A 6203 bearing sits in the front flange of a servo motor and must not creep backward when the shaft is pushed in with 98 N. Design the piece that holds it from behind.

Take the bearing's rear face as datum. Its outer ring runs from 32.6 to 40 mm diameter and stands 0.15 mm proud of the flange. The flange around it reaches 58 mm diameter. Three M2.5 screws come through the flange from the front on radius 23, at 90, 210 and 330°, and their tips end 3.3 mm behind the datum. There is no access for nuts.

The inner ring and a 21.5 mm shaft collar turn in the middle. The windings begin 8 mm behind the datum. The place is dry and inside the motor. Yearly need: 6,000.

With screws from the front and no room for nuts, the retainer must carry the threads itself. A flat plate does that, so I laser-cut it from 3 mm S355, tap it and plate it with zinc. Three millimetres give M2.5 more than six turns, and the screw tips pass through by 0.3 mm.

The bore is 33 mm. It covers almost the whole face of the outer ring and leaves the inner ring and collar free. The body is 40 mm across, like the bearing. Three lobes, 6.5 mm wide, reach out to the screws, with 1.5 mm radii at their roots.

Each lobe takes a third of 98 N on a 3 mm lever: 33 × 3 / (6.5 × 3² / 6) = 10 MPa. Clamping is the harder case, since the lobes bend toward the flange across the 0.15 mm gap, so the screws need a set torque.

CAD program (CadQuery, mm):

```python
"""Bearing retainer."""

import math
import cadquery as cq

RETAINER_R = 23
RETAINER_START, RETAINER_COUNT = 90, 3
RETAINER_BORE, RETAINER_D, RETAINER_LOBE, RETAINER_T = 33, 40, 6.5, 3


def is_lobe_root(edge):
    c = edge.Center()
    return abs(math.hypot(c.x, c.y) - RETAINER_D / 2) < 0.01 and abs(c.y) > 0.01


retainer = (
    cq.Workplane("XY")
    .circle(RETAINER_D / 2)
    .extrude(RETAINER_T)
    .polarArray(RETAINER_R - 3, RETAINER_START, 360, RETAINER_COUNT)
    .slot2D(6 + RETAINER_LOBE, RETAINER_LOBE)
    .extrude(RETAINER_T)
)
retainer = retainer.edges("|Z").filter(is_lobe_root).fillet(1.5)

result = (
    retainer
    .cut(cq.Workplane("XY").circle(RETAINER_BORE / 2).extrude(RETAINER_T))
    .cut(
        cq.Workplane("XY")
        .polarArray(RETAINER_R, RETAINER_START, 360, RETAINER_COUNT)
        .circle(2.5 / 2)
        .extrude(RETAINER_T)
    )
)
```
